- 20 a year, for a small delivery robot that reverses on dry floors.
- The panel holds three ultrasonic sensors that look straight back, and shuts the gap under the rear bumper.
- Datum: outer face on the centre line; x across, to the right as seen from behind; z from the floor.
- Sensors centred at x = −72, 0 and 72, z = 33. Each has two 16 mm cans, 26 mm apart, and M2 screws at (−20.5, −8) and (20.5, 8) from its centre.
- Chassis plate: underside at z = 18, 212 mm wide; its edge stops 3.5 mm inboard of the datum face. M3 screws come from above at x = ±36 and ±100, 11.5 mm inboard.
- The bumper's lower edge is at z = 62 and can settle 2 mm. Nothing may hang below z = 15.
- Load: light knocks from shoes.

The sensors need a flat upright face square to the floor, and the chassis plate offers screws only from above. An L-shaped panel does both: laser-cut 5052-H32, 1.5 mm thick, bent once and painted.

Its foot reaches 18 mm in from the outer face, 14.5 mm of it under the plate, and has four 4.2 mm holes for clinched M3 nuts, so one person can fit the panel from above with no spanner below. The four screws lie between and outside the sensors, which keeps the long bend from flexing when a shoe touches it.

Each can passes through a 16.5 mm hole, so the sheet doesn't touch it. The M2 holes are 2.4 mm, which lets both cans be centred before tightening. The panel is as wide as the plate, 212 mm. Its top ends at 56 mm, 6 mm under the bumper and still 4 mm clear when that has settled.

CAD program (FreeCAD, mm):

```python
"""Tail panel."""

import FreeCAD as App
import Part
from FreeCAD import Vector

PLATE_Z = 18
SILL_T = 1.5

CLEAR = {2: 2.4, 2.5: 2.9, 3: 3.4, 4: 4.8, 5: 5.5}  # clearance holes
CLINCH_HOLE = 4.2

TAIL_PANEL_Y = 106
TAIL_PANEL_TOP = 56
PANEL_Z, PANEL_FOOT, PANEL_SCREW_IN = PLATE_Z - SILL_T, 18, 11.5  # the panels' feet lie under the plate
TAIL_FEET = (-100, -36, 36, 100)

PANEL_MID_Z = 33
TAIL_SONARS = (-72, 0, 72)
SONAR_CANS = 26
SONAR_CAN_D = 16
SONAR_HOLES = [(-20.5, -8), (20.5, 8)]


def sonar_holes(x):
    return [*[(x + s * SONAR_CANS / 2, PANEL_MID_Z, SONAR_CAN_D + 0.5) for s in (-1, 1)], *[(x + a, PANEL_MID_Z + b, CLEAR[2]) for a, b in SONAR_HOLES]]


PANEL_R = 1.5


def round_edges(shape, radius, middles):
    """Fillet the edges that have their middles at these points."""
    edges = [e for e in shape.Edges if any((e.CenterOfMass - m).Length < 0.01 for m in middles)]
    return shape.makeFillet(radius, edges)


def bent_panel(x0, x1, top, holes, feet):
    corners = [(0, PANEL_Z), (PANEL_FOOT, PANEL_Z), (PANEL_FOOT, PLATE_Z), (SILL_T, PLATE_Z), (SILL_T, top), (0, top)]
    profile = Part.makePolygon([Vector(x0, y, z) for y, z in corners + corners[:1]])
    panel = Part.Face(profile).extrude(Vector(x1 - x0, 0, 0))

    # the bend, outside and inside, then the top corners
    mid_x = (x0 + x1) / 2
    panel = round_edges(panel, 2 * SILL_T, [Vector(mid_x, 0, PANEL_Z)])
    panel = round_edges(panel, SILL_T, [Vector(mid_x, SILL_T, PLATE_Z)])
    panel = round_edges(panel, PANEL_R, [Vector(x, SILL_T / 2, top) for x in (x0, x1)])

    cutters = [Part.makeCylinder(d / 2, SILL_T + 2, Vector(x, -1, z), Vector(0, 1, 0)) for x, z, d in holes]
    cutters += [Part.makeCylinder(CLINCH_HOLE / 2, SILL_T + 2, Vector(x, PANEL_SCREW_IN, PANEL_Z - 1)) for x in feet]
    return panel.cut(cutters)


result = bent_panel(-TAIL_PANEL_Y, TAIL_PANEL_Y, TAIL_PANEL_TOP, [hole for x in TAIL_SONARS for hole in sonar_holes(x)], TAIL_FEET)
Part.show(result)
```
